Double-acting piston for a gripper, up to 8 bar, 500 a year. Zero is its lowest face, z up. It runs in a honed 50 mm bore. The 14 mm rod stands on it at z = 26.5 with a 9.97 mm spigot 8 mm long, and an M6 cap screw from below clamps it. A closing spring, 39 mm outside and 32.2 inside, pushes down at z = 6 with up to 340 N. Both stops are rubber discs behind 26 mm openings. In the lowest position a 45 mm cup surrounds the foot, its floor at z = 1 and its rim at z = 5, and air enters from the side at z = 6.5. It has to carry a 50 x 42 x 3.6 seal, a 50 x 47 x 3.3 guide ring, a 49 x 42 x 3.8 switch magnet and a 10 x 1.5 O-ring round the spigot.

Aluminium keeps the magnet's field free and the moving mass low. Grooves and rod socket are turned in one chucking, so the seal runs true to the rod; the body is 49.6 mm and touches the bore only through its rings.

To save height the spring stands inside the piston, in a ring pocket 40 mm across that is milled down to z = 6. This leaves a 25 mm hub, which carries the rod and strikes both buffers. It also leaves only 1 mm behind the seal groove. At 8 bar that wall sees about 0.8 × 21 / 1 = 17 MPa, which is acceptable.

Below z = 9 the piston narrows to a 44 mm nose. It dips into the cup with 0.5 mm all round and leaves a ring of space where the air comes in. The screw head sinks 12 mm into the hub, with 6 mm of metal between it and the 10 mm socket.

CAD program (CadQuery, mm):

```python
"""Piston."""

import cadquery as cq

EDGE = 0.5  # chamfer on outside edges
LEAD = 0.4  # lead-in of seats and spigots
CBORE_D = 11
M6_CLEAR = 6.6
PISTON_D, PISTON_H, PISTON_HUB_D, PISTON_CBORE = 49.6, 26.5, 25, 12
NOSE_D, NOSE_START, NOSE_END = 44, 2.5, 9  # holds the spring's foot, and lets the air in under the piston
SEAL_GROOVE, MAGNET_GROOVE, GUIDE_GROOVE = (42, 10.5, 14.5), (42, 16, 20), (47, 21.5, 25)
SPRING_POCKET_D, SPRING_FLOOR = 40, 6
SPIGOT_D = 10
SOCKET_DEPTH = 8.5
SOCKET_GROOVE = (12.3, 22, 24.1)  # O-ring 10 x 1.5 round the rod's spigot


def section(*points):
    """Half section of a round piece, from (diameter, z) points."""
    return cq.Workplane("XZ").polyline([(d / 2, z) for d, z in points]).close()


def groove(outside, sizes):
    root, start, end = sizes
    return [(outside, start), (root, start), (root, end), (outside, end)]


piston = section(
    (0, 0), (PISTON_HUB_D - 2 * EDGE, 0), (PISTON_HUB_D, EDGE), (PISTON_HUB_D, NOSE_START),
    (NOSE_D, NOSE_START), (NOSE_D, NOSE_END), (PISTON_D, NOSE_END),
    *groove(PISTON_D, SEAL_GROOVE), *groove(PISTON_D, MAGNET_GROOVE), *groove(PISTON_D, GUIDE_GROOVE),
    (PISTON_D, PISTON_H), (0, PISTON_H),
).revolve(360, (0, 0), (0, 1))

spring_pocket = (
    cq.Workplane("XY", origin=(0, 0, SPRING_FLOOR))
    .circle(SPRING_POCKET_D / 2)
    .circle(PISTON_HUB_D / 2)
    .extrude(PISTON_H)
)
piston = piston.cut(spring_pocket).faces(">Z").edges().chamfer(EDGE)

socket = section(
    (0, PISTON_H - SOCKET_DEPTH), (SPIGOT_D, PISTON_H - SOCKET_DEPTH),
    *groove(SPIGOT_D, SOCKET_GROOVE),
    (SPIGOT_D, PISTON_H - LEAD), (SPIGOT_D + 2 * LEAD, PISTON_H), (0, PISTON_H),
).revolve(360, (0, 0), (0, 1))

result = (
    piston.cut(socket)
    .faces("<Z").workplane(origin=(0, 0, 0))
    .cboreHole(M6_CLEAR, CBORE_D, PISTON_CBORE)
)
```
